One leg of a patient-hoist gantry, please. All heights are from the floor. Its inner face bolts to a steel plate on the machine's side frame, from 40 to 430 mm, and to the end plate of the top beam, from 2,300 to 2,505 mm. Both plates are 110 mm wide. They have M12 threads 30 mm either side of the leg's centre line, at heights 90, 380, 2,330 and 2,472 mm, and the bolts come from outside. The gantry is earthed through these joints, so the plates are bare steel where the leg lies on them.

The hoist and its 200 kg patient put 1.5 kN down this leg. A swaying patient adds 150 N fore or aft at 2,450 mm, and the top shouldn't visibly move. Don't stand out more than 80 mm from the plates, or the room gets tight. It carries no cables. It travels separately and is bolted on in the clinic. 40 a year.

Sway decides the section. Steel tube, 100 x 50 x 3 mm, turned with its 100 mm side fore and aft, bends about 2 mm at the top under 150 N above the upper foot bolts. It takes only 50 mm of room. S235 is enough: 150 N x 2.07 m = 310 N m on about 17 cm³ at the bolt holes gives 18 MPa.

The tube is sawn to 2,460 mm and reaches from 40 to 2,500 mm height. Bolts that pull straight across a hollow would squeeze its walls in. So all eight bolt holes are 20.2 mm, through both walls, and take 20 mm steel sleeves, welded in, which carry the preload across. Holes are drilled in a jig to match the plates, and the leg is powder-coated after welding. Its inner face is masked for this from 40 to 430 mm and from 2,300 mm to the top, because paint there would break the earth path.

CAD program (OpenSCAD, mm):

```openscad
// Right upright.

$fn = 96;

UPRIGHT_W = 50;
UPRIGHT_D = 100;
UPRIGHT_Z = 40;
UPRIGHT_WALL = 3;
GANTRY_TOP = 2500;
GANTRY_BOLT_Y = 30;
FOOT_BOLTS_Z = [90, 380];
HEAD_BOLTS_Z = [2330, 2472];

module rounded_rectangle(w, h, r) {
    offset(r = r)
        square([w - 2 * r, h - 2 * r], center = true);
}

module box_tube(w, h, wall, start, end) {
    translate([0, 0, start])
        linear_extrude(end - start)
            difference() {
                rounded_rectangle(w, h, 2 * wall);
                rounded_rectangle(w - 2 * wall, h - 2 * wall, wall);
            }
}

module drill_x(d, point, depth) {
    translate(point)
        rotate([0, 90, 0])
            cylinder(d = d, h = depth);
}

difference() {
    box_tube(UPRIGHT_W, UPRIGHT_D, UPRIGHT_WALL, UPRIGHT_Z, GANTRY_TOP);
    for (z = concat(FOOT_BOLTS_Z, HEAD_BOLTS_Z), y = [-GANTRY_BOLT_Y, GANTRY_BOLT_Y])
        drill_x(20.2, [-UPRIGHT_W, y, z], 2 * UPRIGHT_W);
}
```
